A robot's tool frame is a box with a top plate and two side plates, open at its ends. This part ties the side plates together at one end, so that the box does not lean when the arm swings. Measure heights downward from the top plate's underside.

The side plates' inner faces are 360 mm apart. Each has two holes for M6 x 20 screws, 35 and 90 mm down, and is 9.53 mm thick. The top plate is 12.7 mm thick and has four holes for M5 x 25 screws, 45 and 130 mm either side of the middle. All these holes lie 6.35 mm inside the frame's end.

A hard swing pushes this end sideways with 250 N, 470 mm down. Hoses and hands need the end open from 130 mm down. Two go into each robot, 400 a year. They work in dust.

The side push tries to fold the corners: 250 N x 0.47 m = 118 N m, or 59 N m at each of the two corners. The M6 screws at each end are 55 mm apart, so each takes about 59 / 0.055 = 1,070 N, which is easy for an M6.

A flat plate of 6061-T6 is enough, 360 mm long and 115 mm high. That puts 22 mm of metal under the lower screws and leaves the opening free.

All screws enter its edges, so the thickness has to hold their threads. With 12.7 mm, the line of holes runs down the middle, 3.35 mm of metal stays each side of an M6, and the outer face is flush with the frame's end.

The blank is laser-cut, and the edges are drilled and tapped: two M6 in each end, four M5 along the top. Hands reach in below, so its edges are broken.

CAD program (CadQuery, mm):

```python
"""Band plate. y points up and is 0 at the robot's flange, so the top plate's underside is y = -30.7."""

import cadquery as cq

PITCH = {3: 0.5, 4: 0.7, 5: 0.8, 6: 1, 8: 1.25, 10: 1.5, 12: 1.75, 16: 2, 20: 2.5, 24: 3}
ADAPTER = 18
FRAME = (178, 180, -545)  # half its length, half its inner width, underside
TOP_PLATE = 12.7
BAND = (12.7, 115)
FRAME_TOP = -ADAPTER - TOP_PLATE
TOP_SCREWS = (-130, -45, 45, 130)
BAND_SCREWS = (FRAME_TOP - 35, FRAME_TOP - 90)


def tapped(on, at, d, length):
    """Blind threads for screws that go in by length."""
    depth = length + 5 * PITCH[d]
    thread = length + 2 * PITCH[d]
    core = round(d - PITCH[d] + 0.001, 1)
    hole = (
        cq.Workplane("XZ")
        .polyline([
            (0, 0),
            (d / 2, 0),
            (d / 2, -thread),
            (core / 2, -thread),
            (core / 2, -depth),
            (0, -depth - 0.3 * core),
        ])
        .close()
        .revolve(360, (0, 0), (0, 1))
        .val()
    )
    return cq.Workplane(on).pushPoints(at).eachpoint(lambda loc: hole.moved(loc), True)


def band_plate():
    thick, height = BAND
    half = FRAME[1]
    plate = cq.Workplane("XY", origin=(0, FRAME_TOP - height, 0)).box(
        2 * half, height, thick, centered=(True, False, False)
    )
    for side in (-1, 1):
        end = cq.Plane(origin=(side * half, 0, thick / 2), xDir=(0, 1, 0), normal=(side, 0, 0))
        plate = plate.cut(tapped(end, [(y, 0) for y in BAND_SCREWS], 6, 11))
    top = cq.Plane(origin=(0, FRAME_TOP, thick / 2), xDir=(1, 0, 0), normal=(0, 1, 0))
    return plate.cut(tapped(top, [(x, 0) for x in TOP_SCREWS], 5, 13))


result = band_plate()
```
